- Joins a motor's hollow shaft, inside a housing, to a yoke above it that carries wafers.
- Datum: the shaft's top face, height 0, on its axis (mm).
- Shaft: head 45.98 across, bore 34, M3 threads at 45° on a 40 circle. Their screws are driven from above.
- Slip ring below: top at −3.2. The column turns it by a lug at radius 25.2 on +x, 7.8 wide and 4 deep, reaching height 4; a 2 mm lead rises from it.
- Yoke: flat seat 65 across at 46.5, spigot 47.9 across and 4 long, M3 screws at 45° on a 56 circle, 3 mm dowel at (−28, 0).
- Housing collar: bore 65, top at 8. The column moves 32 down and 4 up through it.
- Fixed parts up to 31 across stand inside.
- 1 N m peak; the yoke side weighs under 15 N.
- Seen, wiped, beside wafers. 300 a year.

The outside slides through a collar right under the wafers, so I want a surface with no coat to shed: 303 stainless, turned from tube and passivated.

- The drum is 63 across, 1 clear of the collar all round. The top flange, 72 across, starts at 42, so it stops 2 above the collar at the lowest point.
- At the foot a 46 recess, 3 deep, centres on the shaft's head. A web 4 thick lies on the shaft and takes its four screws.
- The ledge under the yoke has a 48 bore. It centres the spigot, and the shaft's screws and their key pass through it. It is 11 thick, enough for threads 7.8 deep.
- Between web and ledge the bore opens to 56, leaving a wall of 3.5 and room for the lead.
- A notch 8 wide, out to radius 27.4, drives the slip ring's lug and passes the lead.

The part in build123d (millimetres):

```python
"""Column. It comes off its shaft from above, and lays the slip ring open.

z counts from the product's floor: the shaft's top face, height 0 in the brief, lies at z = 157.
"""

import math
from build123d import *

COLUMN_D, FLANGE_D, FLANGE_Z, BEAM_Z = 63, 72, 199, 204
COLUMN_FOOT, COLUMN_BORE, COLUMN_WEB = 154, 56, 7
YOKE_SEAT_H = 0.5
LEDGE_BORE = 48
LEDGE_T = 11
LEDGE_PCD = 56
COLUMN_TOP = BEAM_Z - YOKE_SEAT_H
NOTCH_W, NOTCH_END, NOTCH_ROUND = 8, 27.4, 2.1  # in the web: it drives the slip ring and passes its lead
SHAFT_BORE = 34
SHAFT_HEAD = 46
SHAFT_PCD = 40
SHAFT_TOP = 157
DOWN = (Align.CENTER, Align.CENTER, Align.MAX)
PITCH = {2: 0.4, 2.5: 0.45, 3: 0.5, 4: 0.7, 5: 0.8, 6: 1}
CLEAR = {2: 2.4, 2.5: 2.9, 3: 3.4, 4: 4.5, 5: 5.5, 6: 6.6}


def polar(r, angle, z=0, about=(0, 0)):
    return (about[0] + r * math.cos(math.radians(angle)), about[1] + r * math.sin(math.radians(angle)), z)


def above(points, z):
    return [Location((p[0], p[1], z)) for p in points]


def circle_of(pcd, count=4, start=45, about=(0, 0)):
    return [polar(pcd / 2, start + 360 * k / count, 0, about) for k in range(count)]


def span(xs, ys, mode=Mode.ADD):
    """A rectangle between two x and two y."""
    with Locations((sum(xs) / 2, sum(ys) / 2)):
        return Rectangle(abs(xs[1] - xs[0]), abs(ys[1] - ys[0]), mode=mode)


def bore(d, depth):
    Cylinder(d / 2, depth, align=DOWN, mode=Mode.SUBTRACT)


def tapped(m, depth):
    """A blind thread, with three pitches of tap drill under it."""
    bore(m, depth)
    bore(m - PITCH[m], depth + 3 * PITCH[m])


def steps(*lengths, lead=0.4):
    """The (r, z) corners of a stepped diameter from (d, z0, z1) lengths, rising in z, with lead-in chamfers at its ends and steps."""
    corners = [(d / 2, z) for d, z0, z1 in lengths for z in (z0, z1)]
    points = []
    for k, (r, z) in enumerate(corners):
        other = corners[k + (1 if k % 2 else -1)][0] if 0 < k < len(corners) - 1 else r - math.copysign(9, lead)
        size = math.copysign(min(abs(lead), abs(r - other) / 2), lead)
        if 0 < (r - other) * math.copysign(1, lead) < 0.45:  # a small step is a taper
            points.append((r, z - 1 if k % 2 else z + 1))
        elif (r - other) * lead > 0:
            points += [(r, z - abs(size)), (r - size, z)] if k % 2 else [(r - size, z), (r, z + abs(size))]
        else:
            points.append((r, z))
    return points


def bores(*lengths):
    return steps(*lengths, lead=-0.3)


def turned(outside, inside=None):
    """The half section of a turned piece."""
    inside = inside or [(0, outside[0][1]), (0, outside[-1][1])]
    with BuildSketch(Plane.XZ) as section:
        Polygon(*outside, *inside[::-1], align=None)
    return section.sketch


COLUMN_SCREWS = circle_of(LEDGE_PCD)
COLUMN_DOWEL = (-LEDGE_PCD / 2, 0)
WEB_TOP, LEDGE_Z = COLUMN_FOOT + COLUMN_WEB, COLUMN_TOP - LEDGE_T
COLUMN_OUTSIDE = steps((COLUMN_D, COLUMN_FOOT, FLANGE_Z), (FLANGE_D, FLANGE_Z, COLUMN_TOP), lead=0.6)
COLUMN_INSIDE = bores((SHAFT_HEAD, COLUMN_FOOT, SHAFT_TOP), (SHAFT_BORE, SHAFT_TOP, WEB_TOP), (LEDGE_BORE, WEB_TOP, COLUMN_TOP))
SHAFT_SCREWS = circle_of(SHAFT_PCD)

with BuildPart() as column:
    revolve(turned(COLUMN_OUTSIDE, COLUMN_INSIDE), Axis.Z)
    with Locations((0, 0, LEDGE_Z)):
        bore(COLUMN_BORE, LEDGE_Z - WEB_TOP)
    with Locations(*above(COLUMN_SCREWS, COLUMN_TOP)):
        tapped(3, 7.8)
    with Locations((*COLUMN_DOWEL, COLUMN_TOP)):
        bore(3, 5)  # reamed
    with Locations(*above(SHAFT_SCREWS, WEB_TOP)):
        bore(CLEAR[3], COLUMN_WEB)
    with BuildSketch(Plane.XY.offset(COLUMN_FOOT)) as notch:
        span((0, NOTCH_END), (-NOTCH_W / 2, NOTCH_W / 2))
        fillet(notch.vertices(), NOTCH_ROUND)
    extrude(amount=COLUMN_WEB, mode=Mode.SUBTRACT)

result = column.part
```
